A toy robot's head is made of an upper frame and a lower shell, and its ears have to hold the two together.

- On each side the halves form a split round boss, 10.6 mm across, which stands out 3 mm from the head's side.
- Foam inside the head pushes the halves apart all the time.
- A child fits the ear once, by hand, straight along the boss. It should not come off in play or in the post.
- It hides the split and is seen from the side as the robot's ear.
- Nothing else stands near it.
- Sun and splashes.
- Two ears a head: 400,000 a year.

A closed ring round the split boss holds both halves without a screw or hook, so the ear is a round cap that is pushed over it. I mould it in ABS, parted at its mouth.

It goes on only once, which allows a firm crush fit. The bore is 10.8 mm, with eight sharp ribs whose tips stand on 10.4 mm. They give way as the cap goes home, and so take up the moulding tolerance of two separate halves. For that they need the 0.1 mm of room that the bore leaves all round the boss. With a close bore of 10.58 mm, 0.02 mm smaller than the boss, a boss that comes out large would have to stretch the whole ring, and a child might not get the ear on. A tapered mouth starts it straight. The bore is 3.2 mm deep, so the rim reaches the head's side before the boss touches the floor.

Outside it is 13 mm across and 4.4 mm long, which leaves a side wall of about 1.1 mm. The outer edge is rounded to 0.7 mm, and the face has a 0.2 mm recess, 9 mm across.

The model, in CadQuery:

```python
"""Ear cap."""

import cadquery as cq

DRAFT = 1
LEAD_IN = 0.3
ROOM = 0.2  # the bore between the ribs is this much larger than the boss, so that the ribs can give way
CRUSH, CRUSH_RIB = 0.2, 0.3  # sharp ribs for what is put together once, in body and head
EAR_D = 13
EAR_BOSS = 10.6
HEAD_CAP_L = 4.4
CAP_WALL = 1.2


def bore(d, low, high, lead=(LEAD_IN, LEAD_IN)):
    """A cored hole along z, with a lead-in at its lower and upper mouth."""
    r = d / 2
    lower = [(r + lead[0], low), (r, low + lead[0])] if lead[0] else [(r, low)]
    upper = [(r, high - lead[1]), (r + lead[1], high)] if lead[1] else [(r, high)]
    return (
        cq.Workplane("XZ")
        .polyline([(0, low), *lower, *upper, (0, high)])
        .close()
        .revolve(360, (0, 0, 0), (0, 1, 0))
    )


def crush_rib(length):
    """A sharp rib along z; its tip is the origin and points against x."""
    return (
        cq.Workplane("XY")
        .polyline([(0, 0), (CRUSH_RIB, -CRUSH_RIB), (CRUSH_RIB, CRUSH_RIB)])
        .close()
        .extrude(length)
        .val()
    )


def ribbed_bore(shaft, low, high, ribs, crush=CRUSH):
    """A hole along z whose ribs grip a plain shaft, which enters from below."""
    rib = crush_rib(high - low)
    grip = (
        cq.Workplane("XY", origin=(0, 0, low + LEAD_IN))
        .polarArray((shaft - crush) / 2, 90, 360, ribs)
        .eachpoint(lambda loc: rib.moved(loc), True)
    )
    mouth = (
        cq.Workplane("XZ")
        .polyline([
            (0, low),
            ((shaft + ROOM) / 2 + crush, low),
            (shaft / 2 - crush, low + 4 * LEAD_IN),
            (0, low + 4 * LEAD_IN),
        ])
        .close()
        .revolve(360, (0, 0, 0), (0, 1, 0))
    )
    return bore(shaft + ROOM, low, high, (LEAD_IN, 0)).cut(grip).union(mouth)


def head_cap(outer, inner):
    """Pushed over a split boss, it holds frame and shell together; its mouth is z = 0."""
    return (
        cq.Workplane("XY")
        .circle(outer / 2)
        .extrude(HEAD_CAP_L, taper=DRAFT)
        .faces(">Z")
        .edges()
        .fillet(0.7)
        .cut(ribbed_bore(inner, 0, HEAD_CAP_L - CAP_WALL, 8))
    )


recess = cq.Workplane("XY", origin=(0, 0, HEAD_CAP_L)).circle(EAR_D / 2 - 2).extrude(-0.2)

result = head_cap(EAR_D, EAR_BOSS).cut(recess)
```
